- Joins a small forklift robot's mast, lift motor and battery to the frame's front cross beam.
- Datum: x from the mast's middle, y back from its rear face, z from the floor.
- Mast: M4 threads at x ±8, z 62 and 78.
- Lift motor's plate: rear face at y = 0, M4 at x 28, z 83, 91, 99. The motor, 25 mm across, runs back from there on x 52, z 91.
- Cross beam: front face at y = 64, 4.2 mm holes at x ±8 and ±24, z 35 and 51.
- Battery, 42 x 23 x 84: stands between those planes, M4 inserts facing back at x 0, z 104 and 144.
- A drive motor, 25 mm across, lies across at y 44, z 35, from x = -10 rightward.
- Leads with 14 mm plugs pass from front to back.
- Loads, one at a time: 50 N backward on the battery at z 169; 50 N down on the end of the fork, which hangs on the mast, at x -48, y -36.
- 2,000 a year.

Two parallel planes 64 mm apart have to be joined beside a battery and above a motor. One bent U does it: a front flange on the mast, a web at the side and a rear flange on the cross beam. Two flat plates with spacers would be more pieces and less square.

I use 3 mm 5052-H32, which bends to a 4 mm inside radius without cracking. The push bends the battery's 28 mm tongue at its lower hole: 50 x 65/(23.8 x 9/6) = 91 MPa, about half of yield. The load on the fork stands 100 mm before the cross beam and bends the rear flange there. Even if only the half beside the web takes it, at the upper screw's hole, that is 50 x 100/((30 - 4.2) x 9/6) = 129 MPa, below the least yield of 160 MPa. It also twists the web, 85 mm to its side: 3 x 50 x 85/(36 x 9) = 39 MPa in shear, which is harmless.

The web's outer face is at x = 38.5, 1 mm from the lift motor. Its lower edge, at z = 50, clears the drive motor by 2.5 mm. That motor also lies before the lower right holes of the cross beam, so the four screws go at (±24, 51), (-24, 35) and (-8, 35).

A 24 mm square window passes the leads, and a hex driver to the mast's screws. The three holes at x = 28 come 1.4 mm from a bend, so they are drilled after bending, like the one at (24, 51).

The part in FreeCAD (millimetres):

```python
"""Mast bracket. Here y starts at the mast's front face: the brief's y = 0, its rear face, is y = 8."""

import math
import FreeCAD as App
import Part
from FreeCAD import Vector

GRID = 8
KIT_HOLE = 4.2  # clears M4
BEAM_W = 24
BEAM_T = 8
SHEET_R = 4
AXLE_Y, AXLE_Z, WHEELBASE = 52, 35, 128
MIDDLE_Y = AXLE_Y + WHEELBASE / 2
FRAME_Z = AXLE_Z + GRID  # middle of the beams
FRAME_ROWS = (FRAME_Z - GRID, FRAME_Z + GRID)
CROSS_Y = (MIDDLE_Y - 5 * GRID, MIDDLE_Y + 5 * GRID)
MAST_SCREW_Z = (62, 78)
BRACKET_T, BRACKET_R = 3, 4  # sheet and inside radius of the bracket
BRACKET_FRONT, BRACKET_REAR, BRACKET_X = BEAM_T, CROSS_Y[0] - BEAM_T / 2, 38.5  # outer faces of the bent U
BRACKET_LOW, BRACKET_REAR_TOP = 50, 86
BRACKET_TAB, BRACKET_FOOT = (56, 84), (30, 56)  # heights of what lies on the mast and on the cross beam
BRACKET_HALF, BRACKET_SCREW_X = 30, 24  # the rear flange
TONGUE_W, TONGUE_ROOT, TONGUE_TOP = 28, 97, 152  # carries the battery
CABLE_WINDOW_W, CABLE_WINDOW_Z = 24, (58, 82)
PINION_X, PINION_Z = 52, 91
ARM_L = 39
ARM_COLUMNS = (-3 * GRID, -4 * GRID)  # from the motor's axis
ANGLE_CORNER = 2
PACK_Z = 90
PACK_BOSS_Y = (14, 54)


def bent_corner(centre, t, toward, r):
    """The section of a square bend, whose inside radius is r; toward: the signs of its quadrant."""
    def arc(radius):
        points = [(radius, 0), (radius * math.sqrt(0.5), radius * math.sqrt(0.5)), (0, radius)]
        return [Vector(centre[0] + toward[0] * x, centre[1] + toward[1] * y, 0) for x, y in points]

    inner, outer = arc(r), arc(r + t)
    return Part.Face(Part.Wire([
        Part.Arc(*outer).toShape(),
        Part.LineSegment(outer[2], inner[2]).toShape(),
        Part.Arc(*reversed(inner)).toShape(),
        Part.LineSegment(inner[0], outer[0]).toShape(),
    ]))


def rounded_plate(corners):
    """A sheet from y = 0 to its thickness; corners: x, z and radius of each."""
    points = [Vector(x, 0, z) for x, z, _ in corners]
    starts, ends, arcs = [], [], []
    for i, (_, _, radius) in enumerate(corners):
        p = points[i]
        if not radius:
            starts.append(p)
            ends.append(p)
            arcs.append(None)
            continue
        u = (points[i - 1] - p).normalize()
        v = (points[(i + 1) % len(points)] - p).normalize()
        half = u.getAngle(v) / 2
        start = p + u * (radius / math.tan(half))
        end = p + v * (radius / math.tan(half))
        middle = p + (u + v).normalize() * (radius / math.sin(half) - radius)
        starts.append(start)
        ends.append(end)
        arcs.append(Part.Arc(start, middle, end).toShape())
    edges = []
    for i, arc in enumerate(arcs):
        edges.append(Part.LineSegment(ends[i - 1], starts[i]).toShape())
        if arc:
            edges.append(arc)
    return Part.Face(Part.Wire(edges)).extrude(Vector(0, BRACKET_T, 0))


def drill(plate, points):
    return plate.cut([Part.makeCylinder(KIT_HOLE / 2, BRACKET_T + 2, Vector(x, -1, z), Vector(0, 1, 0)) for x, z in points])


BRACKET_BEND = BRACKET_T + BRACKET_R
BRACKET_BEND_X = BRACKET_X - BRACKET_BEND
BRACKET_WEB = (BRACKET_FRONT + BRACKET_BEND, BRACKET_REAR - BRACKET_BEND)
BRACKET_TOP = PINION_Z + BEAM_W / 2
RACK_GUIDE_X = PINION_X + ARM_COLUMNS[0]
LIFT_PLATE_SCREWS = [(RACK_GUIDE_X, PINION_Z + y) for y in (-GRID, GRID)]
BRACKET_DRILLED = [*LIFT_PLATE_SCREWS, (RACK_GUIDE_X, PINION_Z)]
MAST_SCREWS = [(x, z) for x in (-GRID, GRID) for z in MAST_SCREW_Z]
BRACKET_SCREWS = [(BRACKET_SCREW_X, FRAME_ROWS[1]), *[(-BRACKET_SCREW_X, z) for z in FRAME_ROWS], (-GRID, FRAME_ROWS[0])]  # the drive motor lies before the other lower holes


def bracket_front():
    """The mast bracket's front flange, in x and z, before the holes next to the bend are drilled."""
    left, step = -BEAM_W / 2 - ANGLE_CORNER, PINION_X - ARM_L
    corners = [(step, BRACKET_TAB[1]), (left, BRACKET_TAB[1]), (left, BRACKET_TAB[0]), (step, BRACKET_TAB[0]), (step, BRACKET_LOW)]
    flange = rounded_plate([
        (BRACKET_BEND_X, BRACKET_LOW, 0),
        (BRACKET_BEND_X, BRACKET_TOP, 0),
        (step, BRACKET_TOP, SHEET_R),
        *[(x, z, ANGLE_CORNER) for x, z in corners],
    ])
    return drill(flange, MAST_SCREWS)


def bracket_rear():
    """Its rear flange, with the battery's tongue and the window for leads and screwdriver, before the hole next to the bend is drilled."""
    half = TONGUE_W / 2
    corners = [(half, TONGUE_ROOT), (half, TONGUE_TOP), (-half, TONGUE_TOP), (-half, TONGUE_ROOT), (-BRACKET_HALF, BRACKET_REAR_TOP), (-BRACKET_HALF, BRACKET_FOOT[0]), (BRACKET_HALF, BRACKET_FOOT[0])]
    flange = rounded_plate([
        (BRACKET_BEND_X, BRACKET_LOW, 0),
        (BRACKET_BEND_X, BRACKET_REAR_TOP, 0),
        *[(x, z, SHEET_R) for x, z in corners],
        (BRACKET_HALF, BRACKET_LOW, 1),
    ])
    side = CABLE_WINDOW_W / 2
    low, high = CABLE_WINDOW_Z
    window = rounded_plate([(x, z, SHEET_R) for x, z in ((-side, low), (side, low), (side, high), (-side, high))])
    return drill(flange.cut(window), [*BRACKET_SCREWS[1:], *[(0, PACK_Z + y) for y in PACK_BOSS_Y]])


def bracket_web():
    """Its web, in y and z."""
    front, rear = BRACKET_WEB
    points = [(front, BRACKET_LOW), (rear, BRACKET_LOW), (rear, BRACKET_REAR_TOP), (rear - GRID, BRACKET_REAR_TOP), (front + GRID, BRACKET_TOP), (front, BRACKET_TOP)]
    return Part.Face(Part.makePolygon([Vector(BRACKET_X - BRACKET_T, y, z) for y, z in points + points[:1]]))


front, rear, web = bracket_front(), bracket_rear(), bracket_web()
parts = []
for y, s, top in zip(BRACKET_WEB, (-1, 1), (BRACKET_TOP, BRACKET_REAR_TOP)):
    bend = bent_corner((BRACKET_BEND_X, y), BRACKET_T, (1, s), BRACKET_R)
    parts.append(bend.translated(Vector(0, 0, BRACKET_LOW)).extrude(Vector(0, 0, top - BRACKET_LOW)))
for flange, y, drilled in ((front, BRACKET_FRONT, BRACKET_DRILLED), (rear, BRACKET_REAR - BRACKET_T, BRACKET_SCREWS[:1])):
    parts.append(drill(flange, drilled).translated(Vector(0, y, 0)))

result = web.extrude(Vector(BRACKET_T, 0, 0)).multiFuse(parts).removeSplitter()
Part.show(result)
```
